Please design the lid of the tug's control head. It closes the shell over plugs and wires and carries the horn button. Sizes in mm; the datum is the throttle axis, with distances rearward and up.

The shell ends in a flat plane 20 up. There it is 84 wide from 41 to 90 back, 78 at 133, and 52 at 160, where it ends. Ahead of 41 it narrows to 54 and runs on under the safety button, at the same height. It has four screw posts, 11 in diameter, at 66 and 124 back, 24 either side of centre, for 3.5 × 16 tapping screws.

The horn button needs a 16 hole and a flat seat, 96 back. It is 30 deep and must stay above 15 up.

In front, a round safety button of 84 diameter sits on the datum axis and slides 3 rearward. It is hollow and open behind, 77 in diameter and 55 wide inside, and at rest its lip lies 15.7 back. A switch lies between 17 and 50 back and needs cover. Expect rain, sun and knocks; sixty a year.

Sixty rounded covers a year would not pay for a mould, and the shape has posts, recesses and a hood. I print it in PA12 powder, which is tough and needs no supports, and dye it.

The outside continues the shell's outline up to about 50 mm above the axis. The wall is about 4 mm. In front, the room inside runs on into the brow, to 26 mm behind the axis. If it ended 50 mm back, the brow would be solid and up to about 20 mm thick, and so thick a lump can sink and warp as it cools. Now it is thickest near its front edge, about 8 mm, where roof and front wall run together. Four solid posts meet those in the shell. Each screw head sits in a 7.4 mm well on 5 mm of plastic, so 11 mm of screw enters the shell.

The horn button's seat is a flat 20 mm recess at 49 mm. Its tail then ends at 19 mm, above the limit. The roof is thickened to 5 mm there.

The front edge is cut to a radius of 43 mm about the button's pushed-in position, which leaves 1 mm. A lower hood of 36 mm radius reaches forward over the switch, to 12 mm behind the axis, and the button's lip slides further over it when pushed. At rest the lip covers it by 3.7 mm. A hood that ended 17 mm behind the axis would stop 1.3 mm short of the lip, and rain could drip through the slot onto the switch. The hood is 14 mm high at its front, so it is hollowed from below to a 4 mm wall as well. The cover is set down 5 mm too far back and slid forward under the lip.

CAD program (CadQuery, mm):

```python
"""Head cover."""

import cadquery as cq

HEAD_ROWS = [(-160, 52, 2, 38, 14), (-152, 68, -10, 44, 17), (-133, 78, -20, 48, 18), (-90, 84, -27, 50, 18), (-45, 84, -35, 49, 18), (-18, 84, -39, 46, 18)]  # x, width, low, high, corner
ROOM_ROWS = [(-154, 48, 4, 34, 11), (-149, 58, -6, 39, 13), (-133, 70, -16, 44, 14), (-90, 76, -23, 46, 14), (-50, 76, -29, 45, 14)]
BROW_ROW = (-26, 76, -33, 43, 14)  # takes the room on into the brow
WALL = 4
HEAD_SPLIT = 20
BUTTON_R = 42
BUTTON_TRAVEL = 3
DRUM_W = 54
HOOD_R, HOOD_X = 36, (-48, -12)  # the cover reaches over the switch, and under the button's lip
COVER_SCREWS = [(x, y) for x in (-124, -66) for y in (-24, 24)]
HORN_BUTTON_AT = (-96, 49)  # x, height of its seat


def block(x, y, z):
    """A box between two values on each axis."""
    return (
        cq.Workplane("XY")
        .box(x[1] - x[0], y[1] - y[0], z[1] - z[0], centered=False)
        .translate((x[0], y[0], z[0]))
    )


def lofted(rows):
    wires = []
    for x, width, low, high, corner in rows:
        section = cq.Face.makePlane(high - low, width)
        section = section.fillet2D(corner, section.Vertices())
        plane = cq.Plane.named("YZ", (x, 0, (low + high) / 2))
        wires.append(section.moved(plane.location).outerWire())
    return cq.Workplane(obj=cq.Solid.makeLoft(wires))


def across(radius, length, x=0):
    return cq.Workplane("XZ", origin=(x, 0, 0)).circle(radius).extrude(length / 2, both=True)


def head_posts(low, high):
    return cq.Workplane("XY", origin=(0, 0, low)).pushPoints(COVER_SCREWS).circle(5.5).extrude(high - low)


horn_x, seat = HORN_BUTTON_AT
head_body = lofted(HEAD_ROWS).cut(across(BUTTON_R + 1, 100, -BUTTON_TRAVEL))
room = (
    lofted([*ROOM_ROWS, BROW_ROW])
    .cut(across(BUTTON_R + 1 + WALL, 100, -BUTTON_TRAVEL))  # leaves the brow's front wall
    .cut(head_posts(HEAD_SPLIT - 1, 60))
    .cut(cq.Workplane("XY", origin=(horn_x, 0, seat - 5)).circle(13).extrude(10))
)
hood = (
    across(HOOD_R, DRUM_W)
    .union(block(HOOD_X, (-DRUM_W / 2, DRUM_W / 2), (0, HEAD_SPLIT + 4)))
    .intersect(block((-100, HOOD_X[1]), (-50, 50), (-50, 50)))
)
hood_room = across(HOOD_R - WALL, DRUM_W - 2 * WALL).intersect(
    block((-100, HOOD_X[1] - WALL), (-50, 50), (-50, 50))
)

screw_plane = cq.Workplane("XY", origin=(0, 0, HEAD_SPLIT + 5)).pushPoints(COVER_SCREWS)
horn_plane = cq.Workplane("XY", origin=(horn_x, 0, seat))
cover = (
    head_body.union(hood)
    .intersect(block((-200, 50), (-100, 100), (HEAD_SPLIT, 100)))
    .cut(room)
    .cut(hood_room)
    .cut(screw_plane.circle(3.7).extrude(40))
    .cut(screw_plane.circle(2).extrude(-5))
    .cut(horn_plane.circle(10).extrude(5))
    .cut(horn_plane.circle(8.15).extrude(-6))
)

result = cover
```
